Two of these carry a parcel box under a drone, one at each side. Each is screwed to a leaning block on the box and rises into a latch on the aircraft. Datum: the foot of the block's face, at the box's mid-length; v runs up the face, x along the box.

The block is 94 long and has M3 threads at v = 19, x = -36, 0 and 36. The latch is a channel 38.4 wide, centred on x = 29. In it a hand-turned cam, radius 8.7 and 14 wide, has its axis at v = 85, 8.5 out from the block's face. It must catch your piece and lift it. A fixed pin crosses the channel with its underside at v = 100, and a hard landing pushes the box up by 1.5.

The pull is up to 270 N. The aircraft is lowered on by hand, a little off line. Dusty; 400 a year.

The latch stands 29 mm off the box's middle, so the piece becomes an L: a foot 94 mm long for the three screws, and an upright 36 mm wide in the 38.4 mm channel.

The upright ends at v = 98.5, which leaves the 1.5 mm a hard landing takes. Its top corners are bevelled by 6 x 13 mm, so it finds the channel when the aircraft comes down off line.

A plain window catches the cam, with no hook to snag. It is 20 mm wide for the 14 mm cam, and its upper edge, at v = 91.7, lies on the cam's curve at the outer face. The bridge above is 6.8 mm deep. As a simple beam under 270 N it bends with about 38 MPa, which phenolic laminate 3 mm thick carries.

All of it is a flat outline, so I rout it from sheet without tooling. The inner corner of the L has a 5 mm radius. Turned over, the same piece serves the other side.

The model, in CadQuery:

```python
"""Hanger."""

import math
import cadquery as cq

CLEAR = {2.5: 2.9, 3: 3.4, 4: 4.5}  # ISO 273 medium
CENTRE_X = 29  # middle of the latch's channel
HANGER_T = 3
HANGER_W, HANGER_BOTTOM, HANGER_FOOT, HANGER_TOP = 36, 4, 32, 98.5
HANGER_L, HANGER_SCREWS, HANGER_SCREW_V = 94, (-36, 0, 36), 19
HANGER_BEVEL = (6, 13)
WINDOW_W = 20
WINDOW_BOTTOM = 75
CAM_V = 85
CAM_W = 8.5
CAM_R = 8.7

HANGER_OUTLINE = [
    (-HANGER_L / 2, HANGER_BOTTOM),
    (HANGER_L / 2, HANGER_BOTTOM),
    (CENTRE_X + HANGER_W / 2, HANGER_TOP - HANGER_BEVEL[1]),
    (CENTRE_X + HANGER_W / 2 - HANGER_BEVEL[0], HANGER_TOP),
    (CENTRE_X - HANGER_W / 2 + HANGER_BEVEL[0], HANGER_TOP),
    (CENTRE_X - HANGER_W / 2, HANGER_TOP - HANGER_BEVEL[1]),
    (HANGER_L / 2 - HANGER_W, HANGER_FOOT),
    (-HANGER_L / 2, HANGER_FOOT),
]
WINDOW_TOP = CAM_V + math.sqrt(CAM_R**2 - (CAM_W - HANGER_T) ** 2)  # this edge lies on the cam


def make_hanger():
    plate = (
        cq.Workplane("XY")
        .polyline(HANGER_OUTLINE)
        .close()
        .extrude(HANGER_T)
        .edges("|Z")
        .filter(lambda e: abs(e.Center().y - HANGER_FOOT) > 1)
        .fillet(2)
        .edges(cq.selectors.NearestToPointSelector((HANGER_L / 2 - HANGER_W, HANGER_FOOT, HANGER_T / 2)))
        .fillet(5)
        .edges(cq.selectors.NearestToPointSelector((-HANGER_L / 2, HANGER_FOOT, HANGER_T / 2)))
        .fillet(3)
    )
    screws = (
        cq.Workplane("XY")
        .pushPoints([(x, HANGER_SCREW_V) for x in HANGER_SCREWS])
        .circle(CLEAR[3] / 2)
        .extrude(HANGER_T)
    )
    window = (
        cq.Workplane("XY")
        .center(CENTRE_X, (WINDOW_TOP + WINDOW_BOTTOM) / 2)
        .rect(WINDOW_W, WINDOW_TOP - WINDOW_BOTTOM)
        .extrude(HANGER_T)
        .edges("|Z")
        .fillet(1.6)
    )
    return plate.cut(screws).cut(window)


result = make_hanger()
```
